A robot wheel needs a shaft that carries it in two small bearings and takes torque from a gear between them.

All positions are from the shaft's inner end. The bearings have 4 mm bores and 5.6 mm inner rings, and occupy 0 to 4 and 14 to 18 mm. The gear has a 5.0 mm bore and occupies 9.25 to 13.25 mm. The wheel's hub has a 4 mm bore from 18 to 30 mm, touches the outer bearing's ring, and is held by an M2.5 set screw at 23.25 mm.

Drive torque is 0.08 N m. A 40 N sideways push at the wheel's rim, 61.5 mm from the axis, bends the shaft. Only the outer bearing may fix it endways. The wheel must stay on even if the set screw loosens slightly. Indoor use, 20 a year.

Bending decides the material. The push makes 40 x 61.5 = 2,460 N mm, and at the hub's mouth the shaft is 3.98 mm across: 2,460 / 6.2 mm³ = 400 MPa. I take 42CrMo4 bar, quenched and tempered, turned and then blackened against rust.

The 27.5 mm length steps up from both ends. The outer journal ends at a shoulder at 14 mm, so that bearing is held between shoulder and hub. A 5.8 mm collar starts at 4.5 mm, leaving 0.5 mm of float at the inner bearing. The bearings therefore cannot be forced against each other.

The collar also stops the gear, which is pressed on a knurled 5.08 mm seat, 0.08 mm over its bore.

For the set screw I mill a flat 0.5 mm deep and only 3 mm long. Full-diameter metal remains at both ends of it, so a slightly loose screw still catches and keeps the wheel on.

The model, in build123d:

```python
"""Output shaft. Journals for two 684 bearings, a knurled seat for the gear, and a flat between two shoulders, which keep the hub's set screw.
z = 0 lies 8.5 mm from the shaft's inner end, and +z points toward the wheel."""

from build123d import *

lead_in = 0.3
flange_t = 4.5
wheel_gap = 2
case_t = 10.5
block_t = 9.5
gear_z = 0.75
gear_bore = 5
bearing_bore = 4
bearing_t = 4
lip_t = 1
inner_bearing_z, outer_bearing_z = lip_t - block_t, case_t - lip_t - bearing_t
bearing_float = 0.5  # the outer bearing locates the shaft, between shoulder and hub; the collar stands clear of the inner one
seat_press, shaft_play = 0.08, 0.02
collar_d, shaft_end, flat_w, flat_depth = 5.8, 19, 3, 0.5
collar_z, flat_z = inner_bearing_z + bearing_t + bearing_float, case_t + wheel_gap + flange_t / 2


def section(*points):
    """Half the section of a round piece, as (radius, z)."""
    with BuildSketch(Plane.XZ, mode=Mode.PRIVATE) as half:
        Polygon(*points, align=None)
    return half.sketch


def rims(part, r, *levels):
    """The circular edges of that radius at those heights."""
    return [e for e in part.edges().filter_by(GeomType.CIRCLE) if abs(e.radius - r) < 1e-3 and any(abs(e.arc_center.Z - z) < 1e-3 for z in levels)]


journal_r, seat_r, end_r = bearing_bore / 2, (gear_bore + seat_press) / 2, (bearing_bore - shaft_play) / 2
journal_end = outer_bearing_z + bearing_t
with BuildPart() as shaft:
    revolve(section((0, inner_bearing_z), (journal_r, inner_bearing_z), (journal_r, collar_z), (collar_d / 2, collar_z), (collar_d / 2, gear_z), (seat_r, gear_z),
                    (seat_r, outer_bearing_z), (journal_r, outer_bearing_z), (journal_r, journal_end), (end_r, journal_end), (end_r, shaft_end), (0, shaft_end)), Axis.Z)
    chamfer(rims(shaft, journal_r, inner_bearing_z) + rims(shaft, end_r, shaft_end), lead_in)
    with Locations((journal_r - flat_depth, 0, flat_z)):
        Box(bearing_bore, bearing_bore, flat_w, align=(Align.MIN, Align.CENTER, Align.CENTER), mode=Mode.SUBTRACT)

result = shaft.part
```
